A curtain of 1 mm welding cloth, 1,750 mm wide, hangs from a 38.1 mm square steel rail that moves up and down, and something must press its top edge evenly against the rail's flat side. The rail has eight M4 threads in a row, 240 mm apart, and the M4 × 8 button-head screws, with heads 7.6 mm across, pass through the cloth 12 mm below its top edge. The clamping piece must not stand beyond the rail's side face in height, nor be thicker than 4 mm, and it travels with the curtain, so it should be light. 150 curtains are made each year.

Screws alone would tear the cloth at eight points, so a continuous strip spreads their grip over the full 1,750 mm. It is 24 mm high, 12 mm to each side of the screws. Its upper edge meets the cloth's, and 7 mm of rail stays free above and below.

I use 2.28 mm S235 sheet. With the cloth, 3.3 mm lies under the screw heads, so a screw 8 mm long still passes right through a thin rail wall. The strip weighs 0.75 kg.

The outer holes are 1,680 mm apart, and errors in rail and strip add up over such a row. The holes are therefore 5 mm for M4 screws, which allows 0.5 mm each way, and the heads still cover them. The outline and holes are laser-cut together. Corners are rounded to 4 mm and the cut edges broken by 0.3 mm, because a sharp edge would saw through the cloth.

CAD program (CadQuery, mm):

```python
"""Curtain strip, drawn flat: x runs along the rail from its middle, y is the height above the floor with the curtain down, and z = 0 is the face under the screw heads."""

import cadquery as cq

EDGE_BREAK = 0.3  # on the cut edges of pieces that are too large to tumble
SHEET = 2.28
LIFT_X = 935
LIFT_TOP = 785
CURTAIN_RAIL = 38.1

CURTAIN_X, CURTAIN_Z = LIFT_X - 60, LIFT_TOP + CURTAIN_RAIL / 2
CURTAIN_SCREWS, CURTAIN_HOLE = [(240 * (k - 3.5), CURTAIN_Z) for k in range(8)], 5  # the strip's holes are wide, as their row is 1.7 m long

result = (
    cq.Workplane("XY", origin=(0, CURTAIN_Z, 0))
    .rect(2 * CURTAIN_X, 24)
    .extrude(SHEET)
    .edges("|Z")
    .fillet(4)
    .faces(">Z")
    .workplane(origin=(0, 0, 0))
    .pushPoints(CURTAIN_SCREWS)
    .hole(CURTAIN_HOLE)
    .faces("|Z")
    .edges()
    .chamfer(EDGE_BREAK)
)
```
